- Core of a robot's docking latch: guides the nut that works three hooks, and holds the electrical contacts.
- Datum: latch axis, z from the port's underside.
- Deck above: underside z = 64, hole 52 mm; M4 screws come through it at 30 mm radius (60, 180, 300°).
- Nut: 47.9 mm across, lowest position z = 36.5, where it must stop. It slides on a 5 mm pin at 18 mm radius, 30°.
- Hook tails: 14 mm wide, at 90, 210 and 330°, from z = 42 up.
- Contact block: 63.6 mm across, z = 24 to 31.5, M3 screws at 28 mm radius (0, 120, 240°). Its leads leave the back at 270°, 29 mm out.
- Port: a board 62 mm across, top z = 16.6, on a plate at z = 12.
- A hexagon bit reaches the screw along the axis.
- Guide blocks begin 37 mm from the axis.
- Thrust: 3.9 kN. 20 a year.

Nut bore, contact seat and deck spigot must share one axis, so the nose is turned from 7075 and then milled from above. Only the contact block's three M3 holes are drilled and tapped from below, through the mouth.

A wall from z = 31.5 to 36.5 divides it. Above, a 48 mm bore guides the nut, and the wall is its stop. Below, a 64 mm mouth takes the contact block and reaches down around the port's board, 2 mm clear of the plate. A 16 mm hole in the wall passes the hexagon bit.

When the nut lands on the wall, 3.9 kN pull on three M4 screws, 1.3 kN each. Their threads are 10 mm deep.

The outside is 72 mm, 1 mm clear of the guide blocks. Around it, three 15 mm slots for the hook tails alternate with three 12 mm flutes, and the screws stand between them. One flute takes the leads straight up from the block's back. It leaves 2 mm of wall beside the nut's bore.

The part in CadQuery (millimetres):

```python
"""Nose."""

import math
import cadquery as cq

SLIP = 0.08
PRESS = 0.01
LEAD = 0.5  # lead-in chamfers
PITCH = {2.5: 0.45, 3: 0.5, 4: 0.7, 5: 0.8, 6: 1.0, 8: 1.25, 10: 1.5}  # ISO metric coarse
LUGS, HOOKS = (270, 30, 150), (330, 90, 210)
DOWEL_D = 5
DOWEL_SEAT = DOWEL_D - 2 * PRESS
DECK_Z = 64
DECK_HOLE_R = 26
NOSE_R, NOSE_Z, NOSE_MOUTH_R, NOSE_WALL_Z, NOSE_BOLT_R, NOSE_SLOT_W, NOSE_SLOT_Z = 36, 14, 32, 31.5, 30, 15, 42
CAM_R = 24
CAM_Z = 39
GUIDE_R = 18
CAM_SPARE = 2.5  # the nut's stroke in hand when the hooks meet the port: it takes up tolerances and wear, draws the robot tight, and limits the clamp to 16 kN at most
NOSE_FLOOR = CAM_Z - CAM_SPARE
NOSE_THREAD, CONTACT_THREAD = 10, 8
NOSE_FLUTE_R = 26
NOSE_FLUTE_W = 12
NOSE_FLUTE_Z = NOSE_WALL_Z - 0.5


def circle(r, count, start=0):
    angles = [math.radians(start + 360 * k / count) for k in range(count)]
    return [(r * math.cos(a), r * math.sin(a)) for a in angles]


NOSE_BOLTS = circle(NOSE_BOLT_R, 3, 60)
CONTACT_BOLTS = circle(28, 3)
GUIDE_PIN = circle(GUIDE_R, 1, LUGS[1])


def corners(points):
    """The points of a closed outline; a third number chamfers that corner."""
    found = []
    for before, here, after in zip([points[-1], *points], points, [*points[1:], points[0]]):
        if len(here) == 2:
            found.append(here)
            continue
        for other in (before, after):
            share = here[2] / math.dist(here[:2], other[:2])
            found.append((here[0] + (other[0] - here[0]) * share, here[1] + (other[1] - here[1]) * share))
    return found


def drill(spots, z, d, depth):
    return cq.Workplane("XY", origin=(0, 0, z)).pushPoints(spots).circle(d / 2).extrude(depth)


def blind_thread(spots, z, way, size, depth):
    """Tapped holes along z; the core hole runs on for two pitches."""
    thread = drill(spots, z, size, way * depth)
    core = drill(spots, z, size - PITCH[size], way * (depth + 2 * PITCH[size]))
    return thread.union(core)


NOSE = [(NOSE_MOUTH_R, NOSE_Z, 2), (NOSE_R, NOSE_Z, 1), (NOSE_R, DECK_Z, LEAD), (DECK_HOLE_R - SLIP, DECK_Z), (DECK_HOLE_R - SLIP, DECK_Z + 2, 0.3), (CAM_R, DECK_Z + 2, LEAD), (CAM_R, NOSE_FLOOR), (8, NOSE_FLOOR),
        (8, NOSE_WALL_Z), (NOSE_MOUTH_R, NOSE_WALL_Z)]

slots = (
    cq.Workplane("XY", origin=(0, 0, NOSE_SLOT_Z))
    .polarArray(NOSE_R, HOOKS[0], 360, 3)
    .rect(30, NOSE_SLOT_W)
    .extrude(30)
)
flutes = (
    cq.Workplane("XY", origin=(0, 0, NOSE_FLUTE_Z))
    .polarArray(NOSE_R, LUGS[0], 360, 3)
    .slot2D(2 * (NOSE_R - NOSE_FLUTE_R), NOSE_FLUTE_W)
    .extrude(DECK_Z - NOSE_FLUTE_Z)
)

nose = (
    cq.Workplane("XZ")
    .polyline(corners(NOSE))
    .close()
    .revolve(360, (0, 0), (0, 1))
    .cut(slots)
    .cut(blind_thread(NOSE_BOLTS, DECK_Z, -1, 4, NOSE_THREAD))
    .cut(blind_thread(CONTACT_BOLTS, NOSE_WALL_Z, 1, 3, CONTACT_THREAD))
    .cut(drill(GUIDE_PIN, NOSE_WALL_Z, DOWEL_SEAT, NOSE_FLOOR - NOSE_WALL_Z))
    .cut(flutes)
)

result = nose
```
